An electric cylinder needs an end piece that guides its rod, keeps dirt out and stops the piston in an emergency.

All positions are from the barrel's end face, on the rod's axis.
- Barrel: 62 mm square with 4 mm corner radii, bore 50 mm, M6 threads 18 mm deep on a 46 mm square.
- Rod: 30 mm in diameter.
- Bought bush for the rod: 34 mm outside, 15 mm long, pressed in.
- Bought wiper: 38 mm outside, 5 mm wide, at the outer end.
- A rubber ring with a 35 mm bore is glued to the inner face. If a drive fails, the piston can push on it with 5.4 kN.
- At the rear stop, screw heads on the rod's end come within 17.5 mm of the barrel's end face.

Quantity: 144 a year, for indoor use.

Rod and piston must share one axis, so the spigot that centres the cap in the barrel and the seat of the bush are cut in one set-up. I mill the cap from 6061-T6.

The body is 62 mm square, like the barrel, and 15 mm thick, 2.5 mm inside the limit. The spigot is 49.95 mm in diameter and 5 mm long. From its end the 34 mm bush seat runs 14 mm deep to a thin lip, which stops the bush when it is pressed in. The bush is 15 mm long, so 1 mm stands out behind and centres the rubber ring. In front of the lip, a 38 mm seat takes the wiper flush.

The four screw heads sink into counterbores 6.5 mm deep, so that nothing stands out toward the rod's end. Under each head 8.5 mm remain. A quarter of 5.4 kN shears that with 1350 / (π x 10 x 8.5) = 5 MPa.

The part in CadQuery (millimetres):

```python
"""Front cap."""

import cadquery as cq

CLEAR = {3: 3.4, 4: 4.5, 5: 5.5, 6: 6.6, 8: 9, 10: 11, 12: 13.5}
COUNTERBORE = 11  # for M6
LEAD_IN = 0.5
BARREL = 62
BARREL_CORNER = 4
BARREL_BORE = 50
BARREL_BOLTS = 46
BARREL_PLAY = 0.05
CAP, CAP_SPIGOT, CAP_SINK, CAP_LIP = 15, 5, 6.5, 31
BUSH = 34
BUSH_SEAT = 14
WIPER = 38
WIPER_WIDTH = 5


def half_section(points):
    """A turned piece's half section, as (diameter, z)."""
    return cq.Workplane("XZ").polyline([(d / 2, z) for d, z in points]).close()


bore = half_section([
    (0, -CAP_SPIGOT),
    (BUSH + 2 * LEAD_IN, -CAP_SPIGOT),
    (BUSH, LEAD_IN - CAP_SPIGOT),
    (BUSH, BUSH_SEAT - CAP_SPIGOT),
    (CAP_LIP, BUSH_SEAT - CAP_SPIGOT),
    (CAP_LIP, CAP - WIPER_WIDTH),
    (WIPER, CAP - WIPER_WIDTH),
    (WIPER, CAP - LEAD_IN),
    (WIPER + 2 * LEAD_IN, CAP),
    (0, CAP),
]).revolve(360, (0, 0, 0), (0, 1, 0))

result = (
    cq.Workplane("XY")
    .box(BARREL, BARREL, CAP, centered=(True, True, False))
    .edges("|Z").fillet(BARREL_CORNER)
    .faces(">Z").edges().chamfer(LEAD_IN)
    .faces("<Z").workplane(origin=(0, 0, 0))
    .circle((BARREL_BORE - BARREL_PLAY) / 2).extrude(CAP_SPIGOT)
    .faces("<Z").edges().chamfer(LEAD_IN)
    .cut(bore)
    .faces(">Z").workplane(origin=(0, 0, CAP))
    .rarray(BARREL_BOLTS, BARREL_BOLTS, 2, 2)
    .cboreHole(CLEAR[6], COUNTERBORE, CAP_SINK)
)
```
